A motor running at 5,000 rpm drives its gearbox through this pinion, which overhangs from the front of the rotor shaft; 1,500 are needed a year. The shaft's front face is the datum: it has an 8.5 mm bore, 23 mm deep, opened to 9.5 mm at its mouth by a 60 degree centre, with a 3 mm cross hole 12 mm in. Ahead of it, from 1.5 to 13.5 mm, runs a hardened 79-tooth wheel, 38.74 mm off the axis, with a normal module of 0.8, a 20 degree left-hand helix and a shift of -0.5; the torque is 4.4 N m steadily and 10.4 N m in an emergency stop, the load reverses, and the teeth cannot be ground.

A 12-tooth pinion fits the centre distance: 91 × 0.8 / (2 cos 20°) = 38.74 mm. Its root is only 9.0 mm across, too small to bore for a shaft, so the pinion has a shank that plugs into the rotor.

The shank is ground to 8.52 mm, a press fit, and drilled for the 3 mm pin. It is thinner than the tooth roots, so the hob runs out freely.

The shank bends at every turn. At 4.4 N m the teeth push with 861 N along the pitch circle and 334 N apart, together 924 N, 8.3 mm ahead of the undercut; on its 8.1 mm neck that is 147 MPa, before the thrust adds to it. The undercut is therefore a round cove of R0.8. Case-hardened 16MnCr5 suits both teeth and neck. The teeth are 14 mm long, overlap the 12 mm wheel at both ends, and are chamfered 0.8 mm to slide into mesh.

The bending shank also tilts the pinion, so straight flanks would bear hardest at one end. The teeth are therefore finished by two hobbing cuts, 0.1 degrees over and under the helix, which cross at the wheel's middle. Both flanks then fall back toward both ends: over half the wheel's width, by 6 mm × tan 0.1° = 0.01 mm. That is too fine to draw, so the program gives it to the maker as a note, CROWNING.

The part in CadQuery (millimetres):

```python
"""Input pinion. Its shank is pressed and pinned into the rotor.

z = 0 is the pinion's front end, 14 mm ahead of the rotor shaft's front face, and z runs toward the rotor.
"""

import math
import cadquery as cq


def polar(radius, angle):
    return radius * math.cos(math.radians(angle)), radius * math.sin(math.radians(angle))


class Gear:
    def __init__(self, module, teeth, helix, shift, width):
        self.module = module
        self.teeth = teeth
        self.helix = helix  # positive is right-handed
        self.shift = shift
        self.width = width

    @property
    def pitch_d(self):
        return self.module * self.teeth / math.cos(math.radians(self.helix))

    @property
    def tip_d(self):
        return self.pitch_d + 2 * self.module * (1 + self.shift)

    @property
    def root_d(self):
        return self.tip_d - 4.5 * self.module

    @property
    def chamfer(self):
        """On both ends of the teeth, which slide into mesh."""
        return min(1, self.module)

    @property
    def twist(self):
        """Degrees by which a tooth winds on in one millimetre."""
        return math.degrees(2 * math.tan(math.radians(self.helix)) / self.pitch_d)


LEAD_IN = 0.5
PRESS = 0.02  # ground shaft over its hub
PRESSURE_ANGLE, BACKLASH, ROOT_R = 20, 0.06, 0.25  # backlash and root radius in modules, on each gear
PINION_1 = Gear(0.8, 12, 20, 0.5, 14)
# Crowning: 0.1 degrees over and under the helix, in two hobbing cuts that cross at z = 6.5, the wheel's middle: the shank bends, so the flanks fall back 0.01 toward both ends; too fine to draw
SHANK_D = 8.5
SHANK_LENGTH = 20
CROSS_PIN = 3
CROSS_PIN_AT = 12
COVE_R, COVE_NECK, COVE_RIM = 0.8, 8.1, 9  # the shank bends at every turn, so its undercut is round and runs up to the tooth roots
COVE_AT = PINION_1.width + COVE_R
CENTRE = 3  # the mouths of the 60 degree centres at its ends
LENGTH = PINION_1.width + SHANK_LENGTH


def centre_depth(mouth):
    return mouth / 2 / math.tan(math.radians(30))


def tooth_outline(gear, turn):
    """The transverse section, with a tooth at turn degrees from +x."""
    helix, normal = math.radians(gear.helix), math.radians(PRESSURE_ANGLE)
    pressure = math.atan(math.tan(normal) / math.cos(helix))
    base, root, tip = gear.pitch_d / 2 * math.cos(pressure), gear.root_d / 2, gear.tip_d / 2
    at_pitch = (math.pi / 2 + 2 * gear.shift * math.tan(normal) - BACKLASH) / gear.teeth

    def half_angle(r):
        roll = math.acos(min(1, base / r))
        return math.degrees(at_pitch + math.tan(pressure) - pressure - math.tan(roll) + roll)

    foot = root + ROOT_R * gear.module
    flank = [(root + rise * (foot - root), half_angle(foot) + math.degrees(spread * (foot - root) / root)) for rise, spread in ((0, 0.9), (0.3, 0.3))]
    flank += [(r, half_angle(r)) for r in (foot + (tip - foot) * k / 7 for k in range(8))]
    step = 360 / gear.teeth
    outline = cq.Workplane("XY")
    for k in range(gear.teeth):
        middle = turn + k * step
        rising = [polar(r, middle - angle) for r, angle in flank]
        falling = [polar(r, middle + angle) for r, angle in reversed(flank)]
        outline = (
            outline.spline(rising)
            .threePointArc(polar(tip, middle), falling[0])
            .spline(falling)
            .threePointArc(polar(root, middle + step / 2), polar(root, middle + step - flank[0][1]))
        )
    return outline.wire()


def helical_teeth(gear):
    """A helical gear from z = 0 on, chamfered at both ends; its middle section has a tooth on +x."""
    twist = gear.twist * gear.width
    inner, outer = gear.tip_d / 2 - gear.chamfer - 0.5, gear.tip_d / 2 + 0.5
    blank = (
        cq.Workplane("XZ")
        .polyline([
            (0, -0.5),
            (inner, -0.5),
            (outer, gear.chamfer + 0.5),
            (outer, gear.width - gear.chamfer - 0.5),
            (inner, gear.width + 0.5),
            (0, gear.width + 0.5),
        ])
        .close()
        .revolve(360, (0, 0, 0), (0, 1, 0))
    )
    return tooth_outline(gear, -twist / 2).twistExtrude(gear.width, twist).intersect(blank)


def cove_reach(radius):
    """How far along z the round undercut reaches from its middle, at a radius."""
    return math.sqrt(COVE_R**2 - (COVE_NECK / 2 + COVE_R - radius) ** 2)


# The shank, with its round undercut beside the teeth
seat_r, rim_r = (SHANK_D + PRESS) / 2, COVE_RIM / 2
shank = (
    cq.Workplane("XZ")
    .moveTo(0, PINION_1.width)
    .lineTo(rim_r, PINION_1.width)
    .lineTo(rim_r, COVE_AT - cove_reach(rim_r))
    .threePointArc((COVE_NECK / 2, COVE_AT), (seat_r, COVE_AT + cove_reach(seat_r)))
    .lineTo(seat_r, LENGTH - LEAD_IN)
    .lineTo(seat_r - LEAD_IN, LENGTH)
    .lineTo(0, LENGTH)
    .close()
    .revolve(360, (0, 0, 0), (0, 1, 0))
)

cross_pin = (
    cq.Workplane("YZ")
    .center(0, PINION_1.width + CROSS_PIN_AT)
    .circle(CROSS_PIN / 2)
    .extrude(SHANK_D, both=True)
)

centre = (
    cq.Workplane("XZ")
    .polyline([(0, 0), (CENTRE / 2, 0), (0, centre_depth(CENTRE))])
    .close()
    .revolve(360, (0, 0, 0), (0, 1, 0))
)

pinion = (
    helical_teeth(PINION_1)
    .union(shank)
    .cut(cross_pin)
    .cut(centre)
    .cut(centre.mirror("XY").translate((0, 0, LENGTH)))
)

result = pinion
```
